Under the cutting point of a tube laser, slag and small offcuts fall into a suction box. A drawer in the foot of that box catches them and is emptied by hand.

- Box inside: 152 wide, 657 deep; mouth 103 high; its floor is 80 above the ground.
- The beam sweeps 250 to each side of a line that lies 300 behind the mouth.
- A loose wear plate, 124 x 580 x 12, lies in the drawer and stops the beam.
- A parts cart stands 56 in front of the mouth during work; the drawer is pulled only when the cart is away.
- Contents: hot slag, sharp steel, fine dust.
- One per machine, 60 a year.

Hot slag rules out plastic and paint, so the drawer is bare S235, 3 mm thick, laser-cut and folded from one blank, with a stop and four corner bars of the same steel welded on.

It is 144 wide and 100 high, which leaves 4 mm at each side and 3 mm under the mouth's edge, enough to slide when dust has settled. At 600 mm long, with its front in the mouth, it reaches 50 mm past each end of the beam's 500 mm sweep. The floor is 138 x 594 inside, so the wear plate drops in with room to lift it out.

The front wall folds outward into a 50 mm lip with a 90 x 28 slot for the fingers. That keeps the handle 6 mm clear of the parked cart and needs no extra piece. But the lip passes under the mouth's edge and alone would not stop the drawer there: pushed against the box's back it would stand 57 mm too deep, with its lip inside the mouth, and the nearest 17 mm of the sweep would miss the wear plate. So a strip 100 x 10 x 3 is welded upright across the lip, flush with the front wall's outer face. It rises 7 mm past the mouth's edge and stops against the box. The bend leaves up to 0.8 mm under the strip, which the weld fills. The corners are relieved by 6.5 mm for folding. Left open, each would be a slit 5 mm wide, and hot slag beads and chips would pass as well as fine dust: into the box, out at the mouth, and onto the floor when the drawer is carried. So a 6 mm square bar, 99 long, is welded upright into each corner, to both walls over its full length. It ends 1 mm above the drawer's underside, clear of the box's floor. The bars leave 131 x 587 between them, so the wear plate still drops in. Some slag, chips and dust will still fall past the drawer, through the 4 mm at each side and the 57 mm behind it, into the box, which has to be swept now and then.

The part in CadQuery (millimetres):

```python
"""Scrap tray."""

import cadquery as cq

SCRAP_TRAY = (144, 600, 100, 3)
TRAY_LIP = 50
TRAY_STOP = (100, 10)  # a strip of the same sheet, welded upright on the lip: length, height
CORNER_BAR = (6, 99)  # a square bar, welded upright into each relieved corner: side, length


def make_scrap_tray():
    """A drawer of bare steel in the foot of the suction box, pulled out toward -y by its lip.
    The origin is the middle of its underside; the box's mouth is at y = -300."""
    width, length, height, t = SCRAP_TRAY
    near, far, side = -length / 2, length / 2, width / 2
    relief = 2 * t + 0.5

    # lip, front, floor and back: inner bend radius t, outer 2 * t
    tray = (
        cq.Workplane("YZ")
        .moveTo(near - TRAY_LIP, height - t)
        .lineTo(near - t, height - t)
        .tangentArcPoint((near, height - 2 * t), relative=False)
        .lineTo(near, 2 * t)
        .tangentArcPoint((near + 2 * t, 0), relative=False)
        .lineTo(far - 2 * t, 0)
        .tangentArcPoint((far, 2 * t), relative=False)
        .lineTo(far, height)
        .lineTo(far - t, height)
        .lineTo(far - t, 2 * t)
        .tangentArcPoint((far - 2 * t, t), relative=False)
        .lineTo(near + 2 * t, t)
        .tangentArcPoint((near + t, 2 * t), relative=False)
        .lineTo(near + t, height - 2 * t)
        .tangentArcPoint((near - t, height), relative=False)
        .lineTo(near - TRAY_LIP, height)
        .close()
        .extrude(side - relief, both=True)
    )

    # floor and side walls
    channel = (
        cq.Workplane("XZ")
        .moveTo(-side, height)
        .lineTo(-side, 2 * t)
        .tangentArcPoint((-side + 2 * t, 0), relative=False)
        .lineTo(side - 2 * t, 0)
        .tangentArcPoint((side, 2 * t), relative=False)
        .lineTo(side, height)
        .lineTo(side - t, height)
        .lineTo(side - t, 2 * t)
        .tangentArcPoint((side - 2 * t, t), relative=False)
        .lineTo(-side + 2 * t, t)
        .tangentArcPoint((-side + t, 2 * t), relative=False)
        .lineTo(-side + t, height)
        .close()
        .extrude(far - relief, both=True)
    )
    tray = tray.union(channel)

    # hand hole in the lip
    grip = (
        cq.Workplane("XY", origin=(0, near - TRAY_LIP / 2 - 3, height - t))
        .rect(90, 28)
        .extrude(t)
        .edges("|Z")
        .fillet(10)
    )
    tray = tray.cut(grip)

    stop, rise = TRAY_STOP
    strip = (
        cq.Workplane("XY")
        .box(stop, t, rise + 1)  # drawn 1 into the bend, where the weld fills the gap under the strip
        .translate((0, near - t / 2, height + (rise - 1) / 2))
    )
    tray = tray.union(strip)

    bar, upright = CORNER_BAR
    bars = (
        cq.Workplane("XY", origin=(0, 0, height - upright))
        .rarray(width - 2 * relief + bar, length - 2 * relief + bar, 2, 2)
        .rect(bar, bar)
        .extrude(upright)
    )
    return tray.union(bars)


result = make_scrap_tray()
```
